The piece holds a landing gear leg by its 5 mm pin and swings it 90° on a 3 mm hardened pivot pin, between faces 13.2 mm apart. Measured from the pivot with the leg folded forward, the leg is 9 mm across and must lie between a housing 1.8 mm below and an outer face 9.2 mm above. A 4.9 mm cross pin drives the swing; it travels 11.3 mm each way along a line 9 mm below the pivot, must lock the piece at both ends, and has a hub 3.6 mm wide on a 3 mm screw. A ledge 1.68 mm below the pivot stops the folded leg; a plate edge 8.4 mm behind the pivot stops the lowered one. A board lies 15.4 mm below. Landings put 8.9 N m on it either way. The leg is clamped by hex key from the side, above the outer face, when down. We need 20,000 a year.

Landing torque on a small lever asks for metal, and 6061-T6 keeps it light. Its side outline is constant across the width, so it is sawn from an extrusion and then milled.

- **Fork:** the slot is 5.1 mm wide and points 45° down, so both ends of the swing are alike. Beside its mouth lie two flats 6.55 mm from the pivot, which is 9 less the cross pin's radius. At each end the pin slides under one and locks it.
- **Prongs:** at 11.3 mm the lock takes 786 N, 393 N a prong. A root 4.5 x 4.25 mm bends at about 100 MPa. The 4 mm gap between the prongs clears the hub and screw.
- **Leg bore:** 5.03 mm, 11 mm deep, ending in a step that stops the pin. Its axis is 3.4 mm above the pivot, which leaves a 9 mm leg 0.7 mm over the housing.
- **Grub screws:** M3, 10.8 mm from the pivot, so 1.6 mm above the outer face when down.

The model, in FreeCAD:

```python
"""Trunnion."""

import math
import FreeCAD as App
import Part
from FreeCAD import Vector

CRANK = 9  # from the pivot to the lead screw
FOLLOWER_PIN = 4.9
BLOCK_W, BLOCK_H = 13, 10
BLOCK_FRONT, BLOCK_REAR, BLOCK_TOP = -13.7, 2, 8.4
BLOCK_BOTTOM = BLOCK_TOP - BLOCK_H
BLOCK_R = 0.4
BORE_Z = BLOCK_TOP - BLOCK_H / 2
BORE_D, BORE_CHAMFER = 5.03, 0.3  # takes a 5 mm strut pin; a leg up to 10 across folds clear of the housing
BORE_DEPTH, BORE_DRILL, BORE_DRILLED = 11, 4.8, 11.5  # the step stops the pin
PIVOT_HOLE = 3.03
GRUB_Y = -10.8
GRUB_D = 3
FORK_SLOT, FORK_REACH, FORK_TIP, FORK_TIP_R = 5.1, 12.4, 3.5, 0.6
FORK_BACK = 40  # degrees between a prong's back and its lock flat; both prongs are alike
LOCK_FLAT = CRANK - FOLLOWER_PIN / 2  # from the pivot; play in the pivot and in the cross pin's guide leaves 0.14 of float at the cross pin, under 1 degree
FORK_SEAT = (CRANK - 0.2) / math.sqrt(2)  # y and -z of the centre of the slot's round end
FORK_GAP, HUB_R = 4, 3.5  # the gap clears the cross pin's hub and the screw; HUB_R is the radius of the metal left round the pivot


def trunnion_outline():
    """Corners (y, z, radius) of the trunnion's side, about its pivot; the fork's slot is cut into the last side."""
    flat, heel = LOCK_FLAT, LOCK_FLAT - FORK_TIP
    mouth, back = flat + FORK_SLOT / math.sqrt(2), math.tan(math.radians(FORK_BACK))
    return [
        (mouth, -flat, FORK_TIP_R), (FORK_REACH, -flat, FORK_TIP_R), (FORK_REACH, -heel, 1), (BLOCK_REAR, (FORK_REACH - BLOCK_REAR) * back - heel, 2.2),
        (BLOCK_REAR, BLOCK_TOP, BLOCK_R), (BLOCK_FRONT, BLOCK_TOP, BLOCK_R), (BLOCK_FRONT, BLOCK_BOTTOM, BLOCK_R),
        (heel - (FORK_REACH + BLOCK_BOTTOM) * back, BLOCK_BOTTOM, 2.2), (heel, -FORK_REACH, 1), (flat, -FORK_REACH, FORK_TIP_R), (flat, -mouth, FORK_TIP_R),
    ]


def trunnion_side():
    corners, off = trunnion_outline(), FORK_SLOT / 2 / math.sqrt(2)
    x = -BLOCK_W / 2
    upper, lower = Vector(x, FORK_SEAT + off, -FORK_SEAT + off), Vector(x, FORK_SEAT - off, -FORK_SEAT - off)
    points = [upper] + [Vector(x, y, z) for y, z, radius in corners] + [lower]
    edges = []
    start = upper
    for i, (y, z, radius) in enumerate(corners, 1):
        corner = points[i]
        before = (points[i - 1] - corner).normalize()
        after = (points[i + 1] - corner).normalize()
        half = before.getAngle(after) / 2
        reach = radius / math.tan(half)
        first, last = corner + before * reach, corner + after * reach
        middle = corner + (before + after).normalize() * (radius / math.sin(half) - radius)
        edges.append(Part.LineSegment(start, first).toShape())
        edges.append(Part.Arc(first, middle, last).toShape())
        start = last
    edges.append(Part.LineSegment(start, lower).toShape())
    edges.append(Part.Arc(lower, Vector(x, FORK_SEAT - off, -FORK_SEAT + off), upper).toShape())
    return Part.Face(Part.Wire(edges))


trunnion = trunnion_side().extrude(Vector(BLOCK_W, 0, 0))

# the gap between the fork's cheeks, round the hub
gap = Part.makeBox(FORK_GAP, 30, 30, Vector(-FORK_GAP / 2, BLOCK_FRONT, BLOCK_TOP - 30))
hub = Part.makeBox(FORK_GAP, 30, 30, Vector(-FORK_GAP / 2, HUB_R - 30, -HUB_R))
hub_edges = [e for e in hub.Edges if e.CenterOfMass.distanceToPoint(Vector(0, HUB_R, -HUB_R)) < 0.001]
hub = hub.makeFillet(HUB_R, hub_edges)
trunnion = trunnion.cut(gap.cut(hub))

# strut bore
inward = Vector(0, 1, 0)
point = BORE_DRILL / 2 / math.tan(math.radians(70))
mouth = Vector(0, BLOCK_FRONT, BORE_Z)
cuts = [
    Part.makeCone(BORE_D / 2 + BORE_CHAMFER, BORE_D / 2, BORE_CHAMFER, mouth, inward),
    Part.makeCylinder(BORE_D / 2, BORE_DEPTH, mouth, inward),
    Part.makeCylinder(BORE_DRILL / 2, BORE_DRILLED, mouth, inward),
    Part.makeCone(BORE_DRILL / 2, 0, point, mouth + inward * BORE_DRILLED, inward),
]

# pivot hole and grub screw threads, chamfered on both sides
for y, z, radius, chamfer in ((0, 0, PIVOT_HOLE / 2, 0.3), (GRUB_Y, BORE_Z, GRUB_D / 2, 0.15)):
    cuts.append(Part.makeCylinder(radius, BLOCK_W, Vector(-BLOCK_W / 2, y, z), Vector(1, 0, 0)))
    for way in (1, -1):
        cuts.append(Part.makeCone(radius + chamfer, radius, chamfer, Vector(way * BLOCK_W / 2, y, z), Vector(-way, 0, 0)))

for tool in cuts:
    trunnion = trunnion.cut(tool)

result = trunnion.removeSplitter()
Part.show(result)
```
